The bell of a drone's outrunner motor carries the magnets round the stator and drives the propeller, at up to 5,800 rpm, 3.3 N m and 116 N of lift. Heights are from the arm's axis. The fixed mount ends at 14 mm and the windings at 39.5. The magnet ring, 69 mm outside, 63 inside and 85 g, stands from 17 to 39, with only 0.5 mm of air to the stator. A shaft with a 13 mm seat is pressed into the centre, and its 16 mm head lies on the top face at 48. There the propeller's flat hub, 24 mm wide at its middle, is held by two M4 screws 24 mm apart. Cooling air must get out, but spray should not fall straight in. 600 a year.

With 0.5 mm of air round the stator, the magnets must run true to the shaft. I turn the bell from 6061-T6 and bore the magnet seat and the shaft seat in one chucking; vents and threads follow on the mill.

The skirt is 72 mm outside, a wall of 1.5 mm round the magnets. At full speed the ring pulls on it with 0.085 × 0.033 × 607² / 2π = 165 N, or 5 MPa over the ring's height. A lip above the seat stops the ring at 39 mm. The skirt ends 1 mm above the mount, and the ceiling clears the windings by 1 mm.

Torque goes straight from bell to propeller: 3.3 N m over 24 mm is about 140 N per screw, in M4 threads 7.5 mm deep.

Ten 5 mm vents rise into a 2.5 mm slit round the neck. Air is thrown out sideways there, under a 70 mm cap that sheds spray.

The part in CadQuery (millimetres):

```python
"""Rotor bell. The vents throw cooling air out through the slit under the cap."""

import cadquery as cq

MAGNET_D = 69
MAGNET_Z = (17, 39)
BELL_D, BELL_LOW, BELL_CEILING, BELL_SLIT, BELL_NECK, BELL_CAP, BELL_RIM, BELL_TOP, BELL_SEAT = 72, 15, 40.5, (42, 44.5), 58, 70, 46, 48, 36
VENT_R, VENT_D, VENTS, VENT_TOP = 29.5, 5, 10, 43.5
SHAFT_SEAT = 13
PROP_SCREW_X = 12

BELL_OUT = [(BELL_D / 2, BELL_LOW), (BELL_D / 2, BELL_SLIT[0] - 0.5), (BELL_D / 2 - 0.5, BELL_SLIT[0]), (BELL_NECK / 2, BELL_SLIT[0]), (BELL_NECK / 2, BELL_SLIT[1]),
            (BELL_CAP / 2, BELL_SLIT[1]), (BELL_CAP / 2, BELL_RIM), (BELL_SEAT / 2, BELL_TOP)]
BELL_IN = [(MAGNET_D / 2 + 0.4, BELL_LOW), (MAGNET_D / 2, BELL_LOW + 0.4), (MAGNET_D / 2, MAGNET_Z[1]), (MAGNET_D / 2 - 2, MAGNET_Z[1]), (MAGNET_D / 2 - 2, BELL_CEILING),
           (SHAFT_SEAT / 2, BELL_CEILING), (SHAFT_SEAT / 2, BELL_TOP)]
PROP_SCREWS = [(-PROP_SCREW_X, 0), (PROP_SCREW_X, 0)]

bell = cq.Workplane("XZ").polyline(BELL_OUT + BELL_IN[::-1]).close().revolve(360, (0, 0, 0), (0, 1, 0))

ceiling = cq.Workplane("XY", origin=(0, 0, BELL_CEILING))
vents = ceiling.polarArray(VENT_R, 0, 360, VENTS).circle(VENT_D / 2).extrude(VENT_TOP - BELL_CEILING)
screws = ceiling.pushPoints(PROP_SCREWS).circle(4 / 2).extrude(BELL_TOP - BELL_CEILING)

result = bell.cut(vents).cut(screws)
```
